A lift carriage runs up and down the front of a square column. The gap at each side, between carriage plate and column, shows the guide blocks and must be covered. The cover travels with the carriage and must not rub.

Measure forward from the column's axis and up from the carriage's lower edge.
- Carriage plate: 465 mm high, front face at 222.5 mm, side faces 133 mm from the middle. Each side has M5 threads 210 mm forward, at heights 20, 160, 305 and 445 mm.
- Column: front face at 127 mm, sides 127 mm from the middle, corners rounded to a radius of 16 mm. A screw head stands 3.3 mm out of one side, 105 mm forward and 10.5 mm across. On the same side the carriage passes a fixed bracket, which stands 6.35 mm out and reaches forward to 110 mm.
- On one side a pointer is screwed on with two M5 screws, 127 mm forward, at heights 243 and 317 mm.

Left and right together make 200 a year.

No load acts on it, so a flat sheet does: 1.9 mm S235, laser cut, deburred by hand and powder coated.

It is 465 mm high and 102.5 mm wide, from the carriage's front face back to 120 mm. There it reaches 7 mm past the column's front face, beside the rounded corner, with 7.8 mm between them at the nearest, and stops about 10 mm before the screw head and the bracket. Much farther back it would hit the bracket.

The four fixing holes lie evenly about mid-height, so the same piece fits the other side upside down. One part number then serves both. The price is that the two pointer holes stay open on the side without a pointer, and let in a little dust unless they are plugged. All holes are 5.5 mm.

The model, in build123d:

```python
"""Carriage cover, as it lies on the pointer's side.

X runs back from the carriage's front face, Y up from its mid-height, and Z outward from its side face.
"""

from build123d import *

T2 = 1.9
INCH = 25.4
CLEAR = {3: 3.4, 4: 4.5, 5: 5.5, 6: 6.6, 8: 9, 10: 11, 12: 13.5, 16: 17.5}
COLUMN = 10 * INCH
FACE = COLUMN / 2
BLOCK_H = 55
RAIL_PAD_T = 15.5
CARRIAGE_H = 465
CARRIAGE_T = 25
CARRIAGE_Z = 1430
CARRIAGE_BACK = FACE + RAIL_PAD_T + BLOCK_H
CARRIAGE_FRONT = CARRIAGE_BACK + CARRIAGE_T
COVER_BACK, COVER_SCREWS = 120, [20, 160, 305, 445]
POINTER_AT = (-123, 1710)
POINTER_SCREWS = [(-4, -37), (-4, 37)]
X, Y, Z = Vector(1, 0, 0), Vector(0, 1, 0), Vector(0, 0, 1)
HANGING = (Align.CENTER, Align.CENTER, Align.MAX)


def at(x, y, z, up=Z, across=None):
    """A place whose Z points along up, and whose X points along across."""
    return Plane((x, y, z), across or (Y if abs(up.X) > 0.9 else X), up).location


def spots(points, z, up=Z):
    return [at(x, y, z, up) for x, y in points]


def holes(places, d, depth):
    """Holes that go down from each place."""
    with Locations(*places):
        Cylinder(d / 2, depth, align=HANGING, mode=Mode.SUBTRACT)


with BuildPart() as cover:
    with BuildSketch():
        RectangleRounded(CARRIAGE_FRONT - COVER_BACK, CARRIAGE_H, 2, align=(Align.MIN, Align.CENTER))
    extrude(amount=T2)
    holes(spots([(CARRIAGE_T / 2, y - CARRIAGE_H / 2) for y in COVER_SCREWS], T2), CLEAR[5], T2)
    with Locations((CARRIAGE_FRONT + POINTER_AT[0], POINTER_AT[1] - CARRIAGE_Z - CARRIAGE_H / 2)):
        holes(spots(POINTER_SCREWS, T2), CLEAR[5], T2)

result = cover.part
```
